- One of two side arms that carry a track's front idler and pass its thrust back to a recoil spring.
- Datum: the idler shaft's axis. The shaft is 40 mm in diameter with two flats 30 mm apart, level, at each end. It must not turn, and must come out forwards with the wheel.
- The chain always pulls the shaft rearwards.
- A cross plate, 60 mm high, is welded to the arm's rear end; its front face lies 280 mm behind the axis.
- The arm slides 25 mm fore and aft between guide faces 32 mm above and 32 mm below the axis. The guides begin 64.5 mm ahead of the axis and lie between 60 and 75 mm from the track's middle. With the chain off, the arms can be drawn out forwards.
- Sideways it has the room between 47.5 and 75 mm from the track's middle.
- Thrust at full recoil: 42 kN on both arms together.
- Packed mud and grit.
- 48 a year.

Since the chain pulls the shaft rearwards, the arm needs no closed eye. A fork open to the front lets shaft and wheel slide out together, and the slot's floor takes the thrust. The slot is 30.3 mm high for the 30 mm flats, so the shaft cannot turn, and its floor is rounded to the shaft's own curve. One M10 thread from the top edge takes a set screw that bears on the upper flat and keeps the shaft from creeping forwards. The upper guide covers half of this screw, so to change the wheel the arms are first drawn 70 mm forwards, until the screw is clear of the guide's end and a key can enter.

I cut the arm from 25 mm S355 plate by laser, then drill and tap it. In plate this thick the cut can be some 0.5 mm out, more than the slot's 0.3 mm of play, so I grind a tight slot until the shaft's flats slide in. In the 27.5 mm of side room that leaves 2.5 mm for mud and weld distortion. A height of 60 leaves 2 mm at each guide. Each arm carries 21 kN: 21,000 / (30 × 25) = 28 MPa at the slot's floor and 14 MPa in the full section behind it. The front corners are rounded by 6 mm.

The part in build123d (millimetres):

```python
"""Yoke arm. The chain pulls the idler's shaft to the bottom of its fork."""

from math import asin, atan2, cos, degrees, dist, radians, sin, tan
from build123d import *

SLAB = 25
YOKE_HIGH = 60
YOKE_NOSE = 30
YOKE_LONG = 280
IDLER_JOURNAL = 40
IDLER_FLATS = 30
FORK_PLAY = 0.3


def polar(r, angle, centre=(0, 0)):
    return centre[0] + r * cos(radians(angle)), centre[1] + r * sin(radians(angle))


def heading(a, b):
    return degrees(atan2(b[1] - a[1], b[0] - a[0]))


def toward(a, b, along, left=0):
    """The point so far from a toward b, and so far to the left of that line."""
    return polar(left, heading(a, b) + 90, polar(along, heading(a, b), a))


def grid(centre, wide, high):
    """Two or four points, so far apart about the centre."""
    return [(centre[0] + x, centre[1] + y) for x in sorted({-wide / 2, wide / 2}) for y in sorted({-high / 2, high / 2})]


def tangent(a, b):
    """The ends of the line from circle a to circle b. A circle is (x, y, r), r positive where the path turns left."""
    normal = heading(a, b) - degrees(asin((b[2] - a[2]) / dist(a[:2], b[:2]))) - 90
    return polar(a[2], normal, a), polar(b[2], normal, b)


def corner(before, point, after):
    """The circle that rounds the corner (x, y, r) of a polyline."""
    if len(point) == 2:
        return (*point, 0)
    turn = (heading(point, after) - heading(before, point) + 180) % 360 - 180
    r = point[2] if turn > 0 else -point[2]
    return (*toward(point, after, point[2] * tan(radians(abs(turn) / 2)), r), r)


def path(*points):
    """The circles of a polyline whose corners are (x, y) or (x, y, r)."""
    return [corner(points[k - 1], p, points[(k + 1) % len(points)]) for k, p in enumerate(points)]


def legs(circles):
    return [tangent(a, b) for a, b in zip(circles, circles[1:])]


def curves(circles, closed=False):
    """The lines and arcs of a path."""
    lines = legs([*circles, circles[0]] if closed else circles)
    edges = []
    for k, (start, end) in enumerate(lines):
        edges.append(Edge.make_line(start, end))
        following = lines[(k + 1) % len(lines)][0]
        if (closed or k + 1 < len(lines)) and dist(end, following) > 1e-6:
            edges.append(Edge.make_tangent_arc(end, Vector(end) - Vector(start), following))
    return edges


def filled(edges):
    face = Face(Wire(edges))
    return face if face.normal_at().Z > 0 else -face


def wrapped(*circles):
    """The face inside a band that runs anticlockwise round the circles."""
    return filled(curves(circles, closed=True))


def outline(*points):
    return wrapped(*path(*points))


def panel(centre, wide, high, r=0):
    (x0, y0), _, _, (x1, y1) = grid(centre, wide, high)
    return outline(*[(*p, r) if r else p for p in ((x0, y0), (x1, y0), (x1, y1), (x0, y1))])


def facing(point, way, x=None):
    return Location(Plane(origin=point, z_dir=way, x_dir=x))


def holes(d, points, depth=None):
    """Holes along z, or along the z of each place: through, or so deep."""
    with Locations(*points):
        Hole(d / 2, depth)


def cut_through(face):
    extrude(face, 3000, both=True, mode=Mode.SUBTRACT)


Y = Vector(0, 1, 0)

half = YOKE_HIGH / 2
with BuildPart() as part:
    extrude(outline((-YOKE_NOSE, -half, 6), (YOKE_LONG, -half), (YOKE_LONG, half), (-YOKE_NOSE, half, 6)), SLAB)
    cut_through(wrapped(*[(x, 0, (IDLER_JOURNAL + FORK_PLAY) / 2) for x in (-2 * YOKE_NOSE, 0)]) & panel((0, 0), 4 * YOKE_NOSE, IDLER_FLATS + FORK_PLAY))
    holes(10, [facing((0, half, SLAB / 2), Y)], half)

result = part.part
```
